- Side wall of an outdoor antenna housing; it holds the carrier of one elevation bearing. Datum: elevation axis on the inner face.
- Carrier: 103.94 mm spigot from outside, six M5 screws on radius 72, O-ring on the spigot. Its flange, 172 mm across and 5 thick, lies on the outer face.
- Cover: 10 mm thick, arched to radius 146 and straight below the axis. It has M4 threads on radius 141 every 22.5° over the top, and at ±141, 55.5 and 111 below.
- Floor: 19 mm thick, top 147 below the axis. It has six M5 threads at 52 pitch, 159.5 below, and 6 mm dowels at ±104, 156.5 below.
- Foam gasket, 1.5 mm, squeezed to 1 against cover and floor.
- An M6 earthing stud is wanted outside.
- A motor ends 3 mm from the inner face; a hub turns 26.5 mm out.
- Load: up to 700 N on the bearing. Rain. 100 a year.

The plate closes the housing and holds a bearing in line, so I make it thick and flat: 19 mm 6061, a laser-cut blank milled from both sides. That leaves 7.5 mm to the turning hub: 5 for the carrier's flange and 2.5 of running gap.

- The outline follows the cover, 292 mm wide with a 146 mm radius, and runs down over the floor's edge.
- The 104 mm bore takes the carrier. Its M5 threads come from outside and stay blind, so they can't leak.
- One dowel sits in a hole and the other in a 7 mm slot. The pair fixes the plate without fighting over the 208 mm between them.
- The gasket lies in a bed 1 mm deep with metal beside it, so the screws clamp metal and the squeeze is always the same.
- Two pockets, 11 mm deep, take out about 0.5 kg where nothing is fastened and leave 8 mm of wall.
- Counterbores bury the M4 and M5 heads.

CAD program (CadQuery, mm):

```python
"""Right plate."""

import math
import cadquery as cq

PITCH = {3: 0.5, 4: 0.7, 5: 0.8, 6: 1, 6.35: 1.27, 8: 1.25, 10: 1.5}  # 6.35 is 1/4-20 UNC
CORE = {3: 2.5, 4: 3.3, 5: 4.2, 6: 5, 6.35: 5.1, 8: 6.8, 10: 8.5}
CLEAR = {3: 3.4, 4: 4.5, 5: 5.5, 6: 6.6, 8: 9, 10: 11}
COUNTERBORE = {4: 7.5, 5: 9.5, 6: 11}
DRILL_POINT = 140
RUN_OUT = 2.5  # pitches drilled below a blind thread
LEAD = 0.5  # lead-in on spigots, bores and shaft ends
EDGE_BREAK, MOUTH_BREAK = 0.3, 0.2  # on the milled edges and the mouths of holes that a hand meets
FIT = 0.02  # interference of a press fit, and play of a slip fit
DOWEL_D = 6
DOWEL_DEEP = 9
GASKET_FITTED = 1
HOUSING_R = 146
WRAP_T = 10
PLATE_T = 19
FLOOR_Z, AXIS_Z = 705, 852  # top of the floor; elevation axis
WALL_H = AXIS_Z - FLOOR_Z
EDGE = 0.8
RIM_R, RIM_STEP, RIM_PITCH = HOUSING_R - WRAP_T / 2, 22.5, 55.5
RIM_HOLES = [(RIM_R * math.cos(math.radians(RIM_STEP * k)), RIM_R * math.sin(math.radians(RIM_STEP * k))) for k in range(9)] + [(s * RIM_R, -RIM_PITCH * k) for s in (1, -1) for k in (1, 2)]
RIM_SUNK = (4, 4.5)  # m, sink
FLOOR_SCREWS = [52 * (k - 2.5) for k in range(6)]
FLOOR_SCREW_Z = -12.5
FLOOR_SUNK = (5, 5.5)  # m, sink
FLOOR_DOWELS, FLOOR_DOWEL_Z, DOWEL_SLOT_L = [-104, 104], -PLATE_T / 2, 7  # a hole and a slot in each side plate
SIDE_POCKETS, SIDE_POCKET_DEEP, SIDE_POCKET_R = [(0, -112, 250, 52), (0, 102, 136, 34)], 11, 12  # x, y, width, height
GASKET_LIP = 1.5
GASKET_LAND = 4.5
EARTH_AT, EARTH_TAP = (-98, 0), (6, 11)  # m, depth
CARRIER_SPIGOT = 104
CARRIER_SCREW_R = 72
CARRIER_TAP = (5, 13.5)  # m, depth


def polar(radius, angle):
    return radius * math.cos(math.radians(angle)), radius * math.sin(math.radians(angle))


def ring_of(radius, count, start=0):
    return [polar(radius, start + 360 * k / count) for k in range(count)]


def point_of(d):
    """Length of a drill's point."""
    return d / 2 / math.tan(math.radians(DRILL_POINT / 2))


def drilled_depth(m, depth):
    return round(depth + RUN_OUT * PITCH[m], 1)


def stepped_hole(*corners):
    """A blind hole from its (diameter, depth) corners, down from the origin."""
    points = [(0, 0)] + [(d / 2, -depth) for d, depth in corners]
    return cq.Workplane("XZ").polyline(points).close().revolve(360, (0, 0), (0, 1))


def tapped_hole(m, depth):
    core, deep = CORE[m], drilled_depth(m, depth)
    return stepped_hole((m, 0), (m, depth), (core, depth), (core, deep), (0, deep + point_of(core)))


def dowel_hole(d):
    core, deep = round(d) - 0.2, DOWEL_DEEP + 0.6
    return stepped_hole((d, 0), (d, DOWEL_DEEP), (core, DOWEL_DEEP), (core, deep), (0, deep + point_of(core)))


def arch(radius, drop):
    return (
        cq.Workplane("XY")
        .moveTo(-radius, 0)
        .lineTo(-radius, -drop)
        .lineTo(radius, -drop)
        .lineTo(radius, 0)
        .threePointArc((0, radius), (-radius, 0))
        .close()
    )


CARRIER_SCREWS = ring_of(CARRIER_SCREW_R, 6)
SIDE_SCREWS = [(y, FLOOR_SCREW_Z - WALL_H) for y in FLOOR_SCREWS]
SIDE_DOWELS = [(y, FLOOR_DOWEL_Z - WALL_H) for y in FLOOR_DOWELS]


def gasket_arch(radius, drop):
    return arch(radius, drop).extrude(GASKET_FITTED).edges("|Z").edges("<Y").fillet(4.5)


def side_gasket():
    outer = gasket_arch(HOUSING_R - GASKET_LIP, WALL_H + PLATE_T - GASKET_LIP)
    return outer.cut(gasket_arch(HOUSING_R - WRAP_T, WALL_H + GASKET_LAND))


def side_plate(pockets):
    plate = arch(HOUSING_R, WALL_H + PLATE_T).extrude(PLATE_T)
    plate = plate.faces(">Z").edges().chamfer(EDGE)
    plate = plate.faces("<Z").edges().chamfer(EDGE_BREAK)
    plate = plate.cut(side_gasket())
    for x, y, width, height in pockets:
        pocket = cq.Workplane("XY").center(x, y).rect(width, height).extrude(SIDE_POCKET_DEEP)
        plate = plate.cut(pocket.edges("|Z").fillet(SIDE_POCKET_R))

    plate = plate.faces(">Z").workplane(origin=(0, 0, PLATE_T)).hole(CARRIER_SPIGOT)
    plate = plate.faces(">Z").edges(cq.selectors.RadiusNthSelector(0)).chamfer(LEAD)
    for x, y in CARRIER_SCREWS:
        plate = plate.cut(tapped_hole(*CARRIER_TAP).translate((x, y, PLATE_T)))

    for places, (m, sink) in ((RIM_HOLES, RIM_SUNK), (SIDE_SCREWS, FLOOR_SUNK)):
        plate = (
            plate.faces(">Z")
            .workplane(origin=(0, 0, PLATE_T))
            .pushPoints(places)
            .cboreHole(CLEAR[m], COUNTERBORE[m], sink)
        )
    # the mouths of the counterbores
    plate = plate.faces(">Z").edges("%CIRCLE").filter(lambda e: 3 < e.radius() < 5).chamfer(MOUTH_BREAK)

    dowel = dowel_hole(DOWEL_D + FIT).rotate((0, 0, 0), (1, 0, 0), 180)
    plate = plate.cut(dowel.translate((*SIDE_DOWELS[0], 0)))
    slot = cq.Workplane("XY").center(*SIDE_DOWELS[1]).slot2D(DOWEL_SLOT_L, DOWEL_D + FIT).extrude(DOWEL_DEEP)
    return plate.cut(slot)


result = side_plate(SIDE_POCKETS).cut(tapped_hole(*EARTH_TAP).translate((*EARTH_AT, PLATE_T)))
```
